Needed 400 times a year, this part joins a quadcopter's rotor motor to the plastic pod at the end of an arm and cools the speed controller. About the motor's axis, the motor's 50 mm base stands on top with four M3 threads at radius 18 mm on the diagonals and a 15 mm shaft in its middle; the pod offers four posts at radius 34 mm on the same diagonals, with M3 screws coming up through them. The controller, 54 x 25 mm with a flat heat spreader, must lie flush underneath, its long side along the arm, held by two M2.5 screws 17 mm either side of the axis across the arm. The rotor pulls up with 41 N and twists with 1.3 N m, and everything goes in through a round mouth of 44.9 mm radius.

Heat and threads both ask for aluminium: 3 mm 6061-T6, laser-cut, then drilled, tapped and countersunk in a jig.

A 44 mm square carries motor and controller, and four 10 mm wide arms reach out to the posts. Each arm takes about 10 N of thrust. Over the 16 mm from the motor's screw that is at most 164 N mm on a 10 x 3 mm section, or 11 MPa. The twist adds 1.3 / (4 x 0.034) = 10 N sideways at each post.

The thickness comes from the fastenings. It gives the pod's M3 screws 3 mm of thread, and it takes the 1.75 mm deep countersinks of the motor's screws with metal to spare. Those heads must be sunk, since the controller's heat spreader lies over them.

The middle hole is 17 mm, clear of the shaft. At 39 mm radius the plate drops through the pod's mouth together with motor and controller.

The model, in CadQuery:

```python
"""Motor plate."""

import math
import cadquery as cq

DIAGONALS = (45, 135, 225, 315)  # four screws round an axis
CLEAR = {2: 2.4, 2.2: 2.6, 2.5: 2.9, 3: 3.4, 4: 4.5}  # clearance holes, ISO 273
POST_R = 34
MOUNT_T, MOUNT_PAD, SINK_D = 3, (44, 44), 6.9
MOTOR_SHAFT_D = 15
MOTOR_SCREW_R = 18
ESC_SCREW_Y = 17


def polar(radius, angle):
    return radius * math.cos(math.radians(angle)), radius * math.sin(math.radians(angle))


POSTS = [polar(POST_R, a) for a in DIAGONALS]
MOTOR_SCREWS = [polar(MOTOR_SCREW_R, a) for a in DIAGONALS]
ESC_SCREWS = [(0, -ESC_SCREW_Y), (0, ESC_SCREW_Y)]


plate = cq.Workplane("XY").rect(*MOUNT_PAD).extrude(MOUNT_T)
for angle in DIAGONALS[:2]:
    plate = plate.union(cq.Workplane("XY").slot2D(2 * POST_R + 10, 10, angle).extrude(MOUNT_T))

plate = (
    plate.edges("|Z")
    .filter(lambda e: abs(max(abs(e.Center().x), abs(e.Center().y)) - MOUNT_PAD[0] / 2) < 0.01)
    .fillet(4)
)

plate = (
    plate.faces(">Z").workplane(origin=(0, 0, 0))
    .hole(MOTOR_SHAFT_D + 2)
    .faces(">Z").workplane(origin=(0, 0, 0))
    .pushPoints(POSTS).hole(3)  # M3
    .faces(">Z").workplane(origin=(0, 0, 0))
    .pushPoints(ESC_SCREWS).hole(2.5)  # M2.5
    .faces("<Z").workplane(origin=(0, 0, 0))
    .pushPoints(MOTOR_SCREWS).cskHole(CLEAR[3], SINK_D, 90)
)

result = plate
```
